- What it does: encloses the front of a robot's forearm and takes the weight of a tote. With the elbow bent, this side is on top.
- Load: up to 100 N, spread along the forearm; scuffing by tote bottoms.
- Datum: elbow axis (x); the forearm hangs to −z, its front at −y.
- Rear half: meets it in the plane y 0; its screws arrive from behind at x ±25, z −165.
- Strong core inside: a sleeve, 56 mm across at z −95 and 47 mm at z −151. Thin walls should not carry the tote.
- Elbow drive inside: 70 mm drum about the elbow axis.
- Upper arm's cheeks stand at x ±35.5 and sweep past as the elbow bends from 0 to 120°.
- The wrist turns about the forearm's middle, and sways ±40° about an axis at z −235. Its cuff, 68 mm across, then swings up into the cover's open end, as far as z −215.
- 80 a year, painted.

The tote's weight must bypass the skin. Two ribs, 3 mm thick, stand inside at z −95 and −151, cut out 0.2 mm larger than the sleeve. A load on top presses them onto it at once, and the 2 mm wall only bridges between them.

PA12 from powder suits this: it is tough against scuffs, and ribs, posts and curved wall come out in one piece without a mould.

Round the elbow the cover is a barrel of 39.5 mm radius, which leaves 2.5 mm over the drive. It is 70 mm wide and open at both ends, since the upper arm's cheeks close it. Everything those cheeks sweep through is cut back to x ±34.9, so 0.6 mm stays free up to 120°. But this cut is deeper than the 2 mm wall, and alone would open the sides below the barrel as far as z −63. The cheeks reach only 41 mm from the elbow axis: with the arm straight, over 20 mm of the hole would lie bare, and a fingertip in it would be sheared as the elbow bends. So the room inside ends at x ±32.9 down to z −67, which leaves 2 mm of wall behind the cut. On the −x side this wall starts at z −38, behind the cheek. On the +x side it starts at z −44.5, under the drive's bracket, which fills the hole above. No gap beside the cheeks is then wider than 2 mm. The cut opens the rear half too, as far as z −51, so its designer is asked for the same wall.

Below, it swells to 42 mm in front of the axis and tapers to 37 mm at z −224. It stays open there, with 35 mm radius inside, which leaves 0.7 mm round the cuff at full sway. But with the wrist straight, the cuff's rim stands 13 mm below the cover, and a fingertip in this gap is sheared as the rim swings in. The cuff, which bears no load, must therefore be of soft rubber instead of hard nylon, so that its thin rim folds on a finger. This isn't in the model yet, which doesn't include the cuff. Two posts take thread-forming screws from the rear half, so no screw shows on the side where totes slide.

CAD program (CadQuery, mm):

```python
"""Forearm cover front. Front (-1) or rear (1) half: the elbow's barrel, and the taper to the wrist."""

import math
import cadquery as cq

FOREARM = 235
BOND = 0.05  # play of a bonded round seat
TAPPING_PILOT = 2.3
FAR = 900  # beyond any piece
POST = 9  # screw posts of the covers


def section(z, x0, x1, y0, n, mid):
    """The outline of the front half across Z at z, closed by a line at y = mid. n: 2 an ellipse, 3 full, 6 nearly square."""
    x, half, high = (x0 + x1) / 2, (x1 - x0) / 2, y0 - mid
    turns = [k * math.pi / 400 for k in range(401)]
    rise = [abs(math.sin(t)) ** (2 / n) if 0 < k < 400 else 0 for k, t in enumerate(turns)]
    fine = [cq.Vector(x + half * math.copysign(abs(math.cos(t)) ** (2 / n), math.cos(t)), mid + high * r, z) for t, r in zip(turns, rise)]
    run = [0]
    for a, b in zip(fine, fine[1:]):
        run.append(run[-1] + (b - a).Length)
    points, i = [fine[0]], 0
    for k in range(1, 12):
        s = run[-1] * k / 12
        while run[i + 1] <= s:
            i += 1
        points.append(fine[i] + (fine[i + 1] - fine[i]) * ((s - run[i]) / (run[i + 1] - run[i])))
    points.append(fine[-1])
    ways = [cq.Vector(0, math.copysign(run[-1] / 12, way * high), 0) for way in (1, -1)]
    curve = cq.Edge.makeSpline(points, tangents=ways, parameters=list(range(13)), scale=False)
    return cq.Wire.assembleEdges([curve, cq.Edge.makeLine(cq.Vector(x0, mid, z), cq.Vector(x1, mid, z))])


def even(rows):
    """Rows at even steps, on curves that pass through the given ones and never overshoot them."""
    steps = [math.hypot(b[0] - a[0], max(abs(v - u) for u, v in zip(a[1:5], b[1:5]))) for a, b in zip(rows, rows[1:])]
    rates = [[(v - u) / h for u, v in zip(a, b)] for a, b, h in zip(rows, rows[1:], steps)]
    slopes = [rates[0], *([2 * p * q / (p + q) if p * q > 0 else 0 for p, q in zip(a, b)] for a, b in zip(rates, rates[1:])), rates[-1]]
    out, count = [], min(max(round(sum(steps) / 15), 14), 40)
    for i in range(count):
        s, k = i * sum(steps) / (count - 1), 0
        while k < len(steps) - 1 and s > steps[k]:
            s, k = s - steps[k], k + 1
        t, h = s / steps[k], steps[k]
        out.append([(1 + 2 * t) * (1 - t) ** 2 * a + t * (1 - t) ** 2 * h * p + t * t * (3 - 2 * t) * b + t * t * (t - 1) * h * q for a, b, p, q in zip(rows[k], rows[k + 1], slopes[k], slopes[k + 1])])
    return out


def laid(rows, wall):
    """The rows to loft through: drawn in by the wall, and run past at the ends."""
    if wall:
        near = [(rows[max(k - 1, 0)], rows[min(k + 1, len(rows) - 1)]) for k in range(len(rows))]
        rows = [(r[0], *(r[i] + wall * math.hypot(1, (b[i] - a[i]) / (b[0] - a[0])) * (1 if i % 2 else -1) for i in range(1, 5)), r[5]) for r, (a, b) in zip(rows, near)]
        rows[0] = (rows[0][0] - 0.5, *rows[0][1:])
        rows[-1] = (rows[-1][0] + 0.5, *rows[-1][1:])
    return even(rows)


def body(rows, wall=0.0):
    """A smooth half solid through the rows, or with a wall the room inside it."""
    mid = 1 if wall else 0
    return cq.Workplane(obj=cq.Solid.makeLoft([section(z, x0, x1, y0, n, mid) for z, x0, x1, y0, y1, n in laid(rows, wall)]))


def block(x0, x1, y0, y1, z0, z1):
    return cq.Workplane("XY", origin=(x0, y0, z0)).box(x1 - x0, y1 - y0, z1 - z0, centered=False)


ARM_WALL = 2
FORK_GAP, BARREL_R, ELBOW_MOST = 35.5, 39.5, 120  # the scoop in the upper arm's front leaves the elbow this much
# rows read (z, x0, x1, y0, y1, n)
FORE_ROWS = tuple((-z, -half, half, -front, back, n) for z, half, front, back, n in (
    (FOREARM - 11, 37, 37, 37, 2), (195, 38.5, 38.5, 38.5, 2), (125, 42, 42, 42, 2.1), (78, 42.5, 39, 43, 2.4), (46, 39.5, 32, 40, 3.2), (14, 38, 30, 33, 3.5)))
FORE_TIES = [(-25, -165), (25, -165)]  # (x, z)
SLEEVE_D, SLEEVE_NOSE = 52 + BOND + 4, 42 + 5
FORE_SADDLES = ((-95, SLEEVE_D), (-151, SLEEVE_NOSE))  # ribs in the covers, which pass a tote that lies on the forearm to the sleeve: place and diameter


def barrel(wall):
    """The elbow's barrel, along X."""
    plane = cq.Plane(origin=(0.5 - FORK_GAP - wall / 2, 0, 0), xDir=(0, 1, 0), normal=(1, 0, 0))
    return cq.Workplane(plane).circle(BARREL_R - wall).extrude(2 * (FORK_GAP - 0.5) + wall)


def cheek(x):
    """What the upper arm's cheeks sweep, from x on."""
    return (
        cq.Workplane("YZ", origin=(x, 0, 0))
        .circle(42.5)
        .extrude(20)
        .union(
            cq.Workplane("YZ", origin=(x, 0, 0))
            .transformed(rotate=(0, 0, ELBOW_MOST))
            .center(0, 75 / 2)
            .rect(88, 75)
            .extrude(20)
        )
    )


half = block(-FAR, FAR, -FAR, 0, -FAR, FAR)
outer = body(FORE_ROWS).union(barrel(0).intersect(half))

# the room inside, in which posts and lugs are left standing
room = body(FORE_ROWS, ARM_WALL).union(barrel(ARM_WALL))
room = room.cut(cq.Workplane("XZ").pushPoints(FORE_TIES).circle(POST / 2).extrude(FAR / 2, both=True))
for z, d in FORE_SADDLES:
    room = room.cut(cq.Workplane("XY", origin=(0, 0, z - 1.5)).rect(2 * FAR, 2 * FAR).circle((d + 0.2) / 2).extrude(3))
inner = FORK_GAP - 0.6 - ARM_WALL  # the room ends here behind the cheeks' cut, so that no finger gets in; at +x the drive's bracket fills the hole down to z -44
room = room.cut(block(-FAR, -inner, -FAR, FAR, -67, -38)).cut(block(inner, FAR, -FAR, FAR, -67, -44.5))

cover = outer.cut(room)
for x in (FORK_GAP - 0.6, -FORK_GAP - 19.4):
    cover = cover.cut(cheek(x))
cover = cover.cut(cq.Workplane("XZ").pushPoints(FORE_TIES).circle(TAPPING_PILOT / 2).extrude(9))

result = cover
```
